- Guides the sliding bolt that holds up a drop tester's carriage.
- Datum: front face, on the bolt's axis.
- Bolt: 16 mm diameter, 30 mm long. It stands 11 mm out of the front face and draws back 10 mm. It runs in a bronze bush, 20 mm outside diameter and 20 mm long, flush with the front.
- Behind: a 36 mm square air cylinder, 40 mm long, face at 32 mm. Four M5×60 screws on a 25.5 mm square pass through it and 10 mm into a plate.
- Load: 61 N across the bolt, about 10 mm ahead of the front face.
- Room: carriage 4 mm ahead; a belt 34 mm to one side. At the top of the lift's travel the belt's idler fork stands on that side too, 24.9 mm from the axis, from 22 mm behind the front face.
- 60 yearly, indoors.

The guide keeps the bolt's side load off the cylinder's rod. I mill it from 6061-T6 as a 40 × 40 × 32 mm block, held by the cylinder's own four screws.

A 20 mm bore, 20 mm deep with a lead-in, takes the pressed bush. Behind it a 17 mm hole clears the bolt, whose rear end draws back to 29 mm and so stays inside the block. The front of the bush sees about 61 × (1 + 10/19) = 93 N, which is light for aluminium and bronze.

The M5×60 screws need 40 mm for the cylinder and 10 mm for the plate. Their heads therefore sink 22 mm and leave 10 mm of guide to clamp. Between these 10 mm counterbores and the bush bore, 3 mm of wall remains.

The part in FreeCAD (millimetres):

```python
"""Latch guide."""

import FreeCAD as App
import Part
from FreeCAD import Vector

X = Vector(1, 0, 0)
BOTH = (-1, 1)
CLEAR = {3: 3.4, 4: 4.5, 5: 5.5, 6: 6.6, 8: 9, 10: 11}
SINK = {4: 8, 5: 10, 6: 11, 8: 15, 10: 18}
LEAD_IN = 0.5
BOLT_D = 16
LATCH_BOLT = 12.75
LATCH_BOLTS = [(y * LATCH_BOLT, z * LATCH_BOLT) for y in BOTH for z in BOTH]
GUIDE, GUIDE_L, GUIDE_BORE, GUIDE_BUSH, GUIDE_SINK = 40, 32, 20, 20, 22


def holes(shape, mouths, way, d, depth):
    return shape.cut([Part.makeCylinder(d / 2, depth, p, way) for p in mouths])


def counterbored(shape, mouths, way, m, depth, sink):
    shape = holes(shape, mouths, way, CLEAR[m], depth)
    return holes(shape, mouths, way, SINK[m], sink)


def seats(shape, mouths, way, d, depth):
    """Bores with a lead-in."""
    shape = holes(shape, mouths, way, d, depth)
    return shape.cut([Part.makeCone(d / 2 + LEAD_IN, d / 2, LEAD_IN, p, way) for p in mouths])


guide = Part.makeBox(GUIDE_L, GUIDE, GUIDE, Vector(0, -GUIDE / 2, -GUIDE / 2))
guide = seats(guide, [Vector(0, 0, 0)], X, GUIDE_BORE, GUIDE_BUSH)
guide = holes(guide, [Vector(0, 0, 0)], X, BOLT_D + 1, GUIDE_L)
guide = counterbored(guide, [Vector(0, y, z) for y, z in LATCH_BOLTS], X, 5, GUIDE_L, GUIDE_SINK)

result = guide.removeSplitter()
Part.show(result)
```
